- Left side member of a spraying drone's frame; joins the front and rear corner castings.
- Datum: middle of its axis. x to the tail, z up, ends at x ±239, bevelled 18° (parallel, upper edges towards the nose).
- Corner tongues, 25.4 x 65.4 mm, enter 55 mm. M6 screws from outboard 16 and 47 mm from each end, z ±21; 8 mm dowels at 31.5, z ±22.
- Arm clips, outboard, M4 (x, z): (-101.2, 22.7), (-50.6, 22.3), (-86.1, -23.9), (-35.5, -24.3); (26, 23.3), (76.6, 22.9), (41.1, -23.3), (91.7, -23.7).
- Battery guide, inboard, M4: (146.5, 7.4), (151.3, -16.2), (178.8, 13.9), (183.6, -9.6).
- Load-cell stand, on top, M4: x 76 and 92.
- M6 tank screw, right across: (-8, 12).
- Carries 177 N m at each end; a 13 mm cable bundle runs inside.
- Farm chemicals, rain. 1,200 a year.

The tongues and the cables both want a hollow section, so I take 70 x 30 x 2 mm box in 6061-T6. Its modulus is 6,700 mm³, and 177 N m gives about 30 MPa even where a hole pierces the top wall.

The joints decide more than the bar does. Four M6 screws at 5 kN hold 104 N m by friction; two dowels 44 mm apart take the other 73 N m, 1.7 kN each. With 1.2 mm of the wall bearing, that is 173 MPa. Their holes are reamed to 7.97 mm through rail and tongue together, after the frame is screwed up square, because separately made holes would not match.

Both ends are sawn at 18 degrees and parallel, so one saw setting cuts them. A 2 mm wall is too thin to tap, so the M4 positions are 6 mm holes for rivet nuts and the tank screw gets a 9 mm one, with a 6.2 mm hole opposite. Drilling is done in a jig, then the rail is anodised against the chemicals.

The part in build123d (millimetres):

```python
"""Left rail."""

from math import radians, tan
from build123d import *

X, Y, Z = Vector(1, 0, 0), Vector(0, 1, 0), Vector(0, 0, 1)
CUT, KEEP = Mode.SUBTRACT, Mode.INTERSECT
FLIP = Rot(180, 0, 0)


def point(place, x=0, y=0, z=0):
    return (place * Pos(x, y, z)).position


def way(place, direction):
    return point(place, *direction) - place.position


def aim(at, z):
    return Location(Plane(at, z_dir=z))


def across(place):
    """The same place on the other side of the centre plane."""
    other = lambda v: Vector(v.X, -v.Y, v.Z)
    return Location(Plane(other(place.position), other(way(place, X)), other(way(place, Z))))


def pair(place):
    return [place, across(place)]


def on(frames, places):
    return [frame * place for frame in frames for place in places]


def grid(xs, ys, z=0):
    return [Pos(x, y, z) for x in xs for y in ys]


def both(size):
    return (-size, size)


PITCH = {2.5: 0.45, 3: 0.5, 4: 0.7, 5: 0.8, 6: 1, 8: 1.25, 10: 1.5}
LEAD_IN = 0.5
BOX_W, BOX_H, BOX_WALL = 30, 70, 2
RIVET_HOLE = {3: 5, 4: 6, 6: 9}
RAIL_SLOPE, RAIL_HALF, RAIL_Y = 11.5, 239, 175
LEAN = 6.5  # all four hinge pins lean forward
MITRE = RAIL_SLOPE + LEAN
PIN_Y = 211
CORNER_X = 16
CORNER_DROP = 5
CORNER_Y = 92
TONGUE_SCREWS = [(x, z) for x in (16, 47) for z in both(21)]
TONGUE_DOWELS = [(31.5, z) for z in both(22)]
DOWEL_D = 8
DOWEL_GRIP = 0.03
MID = Location((16, 0, 482), (0, RAIL_SLOPE, 0))
RAILS = pair(MID * Pos(0, -RAIL_Y, 0))
FRONT, REAR = (MID * Rot(0, turn, 0) * Pos(-RAIL_HALF, 0, 0) * Rot(0, -MITRE, 0) * Pos(-CORNER_X, -PIN_Y, CORNER_DROP) for turn in (0, 180))
RAIL_TONGUE = Pos(CORNER_X, PIN_Y - RAIL_Y, -CORNER_DROP) * Rot(0, MITRE, 0)
BEAM_TONGUE = Pos(0, CORNER_Y, 0) * Rot(0, LEAN, 0) * Rot(0, 0, 90) * FLIP
RAIL_SCREWS, BEAM_SCREWS = ([t * aim((x, -BOX_W / 2, z), -Y) for x, z in TONGUE_SCREWS] for t in (RAIL_TONGUE, BEAM_TONGUE))
RAIL_DOWELS, BEAM_DOWELS = ([t * aim((x, -BOX_W / 2, z), -Y) for x, z in TONGUE_DOWELS] for t in (RAIL_TONGUE, BEAM_TONGUE))
SPREAD = 47
OFFSET = 31
FOLDS = (138, 138, 129, 129)
HINGE = Rot(0, 0, 180 + SPREAD) * Pos(0, -OFFSET, 0)
CLIP_WALL = 4


def clip_place(corner, fold, along):
    return Location(point(corner * Rot(0, 0, fold) * HINGE, along), (0, -LEAN, 0))


CLIPS = [clip_place(FRONT, FOLDS[0], 176), clip_place(REAR, FOLDS[2], 190)]
CLIP_BACK = [-RAIL_Y - BOX_W / 2 - c.position.Y for c in CLIPS]  # from the arm to the rail's face
CLIP_HOLES = [[(-24, -26), (24, -42), (-24, -75), (24, -91)], [(-24, 93), (24, 77), (-24, 44), (24, 28)]]
CLIP_SCREWS = [c * aim((x, back - CLIP_WALL, z), -Y) for c, back, spots in zip(CLIPS, CLIP_BACK, CLIP_HOLES) for x, z in spots]
HOLD_DOWN = RAILS[0] * aim((-8, -BOX_W / 2, 12), -Y)
PEDESTAL_SCREWS = [RAILS[0] * Pos(x, 0, BOX_H / 2 + 3) for x in (76, 92)]
BATTERY = Pos(197, 0, 268)
GUIDE_WALL = 3
GUIDES = pair(Location(Plane((BATTERY.position.X, -RAIL_Y + BOX_W / 2, 446), X, Y)))
GUIDE_SCREWS = grid((-36, -3), (-14, 10), GUIDE_WALL)


def xz(y=0):
    return Plane.XZ.offset(-y)


def yz(x=0):
    return Plane.YZ.offset(x)


def outline(corners, r=0):
    """A polygon; a third number at a corner is its radius."""
    flat = [tuple(c[:2]) for c in corners]
    if sum(a[0] * b[1] - a[1] * b[0] for a, b in zip(flat, flat[1:] + flat[:1])) < 0:
        flat.reverse()
    with BuildSketch() as s:
        Polygon(*flat, align=None)
        for c in corners:
            if radius := c[2] if len(c) > 2 else r:
                fillet(s.vertices().sort_by_distance((c[0], c[1], 0))[0], radius)
    return s.sketch


def along_x(sketch, x0, x1, mode=Mode.ADD, taper=0):
    return pulled(yz(x0), sketch, x1 - x0, mode, taper)


def along_y(sketch, y0, y1, mode=Mode.ADD, taper=0):
    return pulled(xz(y0), sketch, y0 - y1, mode, taper)


def pulled(plane, sketch, amount, mode=Mode.ADD, taper=0):
    """Extrudes a sketch from a plane; with taper it narrows on its way."""
    faces = [f if amount > 0 else -f for f in (plane * sketch).faces()]
    return extrude(faces, abs(amount), taper=taper, mode=mode)


def turned(profile, place=Pos(), mode=Mode.ADD):
    """Revolves (radius, z) corners about the z axis of a place."""
    return revolve(place * (Plane.XZ * outline(profile)), Axis(place.position, way(place, Z)), mode=mode)


def hole(place, d, depth, kind="drill", blind=False, lead=0):
    """A hole down the -z of a place: drilled, reamed or tapped; lead is the chamfer at its mouth."""
    return dict(place=place, d=d, depth=depth, kind=kind, blind=blind, lead=lead)


def under(screws, grip, d, depth, kind="drill", frame=Pos(), blind=False, lead=0):
    """The holes that screws meet after grip mm, in the coordinates of the piece at frame."""
    return [hole(frame.inverse() * s * Pos(0, 0, -grip), d, depth, kind, blind, lead) for s in screws]


def drill(holes):
    with BuildPart(mode=CUT) as tools:
        for h in holes:
            r, deep = h["d"] / 2, h["depth"]
            profile = [(0, 0), *([(r + h["lead"], 0)] if h["lead"] else []), (r, -h["lead"]), (r, -deep)]
            if h["blind"] and h["kind"] == "tap":
                r -= PITCH[h["d"]] / 2
                profile += [(r, -deep), (r, -(deep := deep + 3 * PITCH[h["d"]]))]
            turned([*profile, (0, -deep - 0.6 * r * h["blind"])], h["place"])
    add(tools.part, mode=CUT)


def box_section():
    with BuildSketch() as s:
        RectangleRounded(BOX_W, BOX_H, BOX_WALL)
        Rectangle(BOX_W - 2 * BOX_WALL, BOX_H - 2 * BOX_WALL, mode=CUT)
    return s.sketch


def seats(*rows):
    """Where screws meet the frame: rows of (screws, grip)."""
    return [s * Pos(0, 0, -grip) for screws, grip in rows for s in screws]


RAIL_RIVETS = seats((CLIP_SCREWS, CLIP_WALL), (PEDESTAL_SCREWS, 3), (on(GUIDES[:1], GUIDE_SCREWS), GUIDE_WALL))


def rail_holes(side):
    mine = lambda screws: [across(s) if side else s for s in screws]
    return [*under(mine(on([FRONT, REAR], RAIL_SCREWS)), 0, 6.6, BOX_WALL, frame=RAILS[side]), *under(mine(RAIL_RIVETS), 0, RIVET_HOLE[4], BOX_WALL, frame=RAILS[side]),
            *under(mine([HOLD_DOWN]), 0, RIVET_HOLE[6], BOX_WALL, frame=RAILS[side]), *under(mine([HOLD_DOWN * Pos(0, 0, -BOX_W) * FLIP]), 0, 6.2, BOX_WALL, frame=RAILS[side])]


def rail_dowel_holes(side):
    """Drilled and reamed through rail and tongue together, once the frame is screwed tight in its jig"""
    dowels = [across(d) if side else d for d in on([FRONT, REAR], RAIL_DOWELS)]
    return under(dowels, 0, DOWEL_D - DOWEL_GRIP, BOX_WALL, "ream", RAILS[side], lead=LEAD_IN)


side = 0

skew = 40 * tan(radians(MITRE))
with BuildPart() as p:
    along_x(box_section(), *both(RAIL_HALF + 20))
    along_y(outline([(-RAIL_HALF + skew, -40), (RAIL_HALF + skew, -40), (RAIL_HALF - skew, 40), (-RAIL_HALF - skew, 40)]), -20, 20, KEEP)
    drill(rail_holes(side) + rail_dowel_holes(side))

result = p.part
```
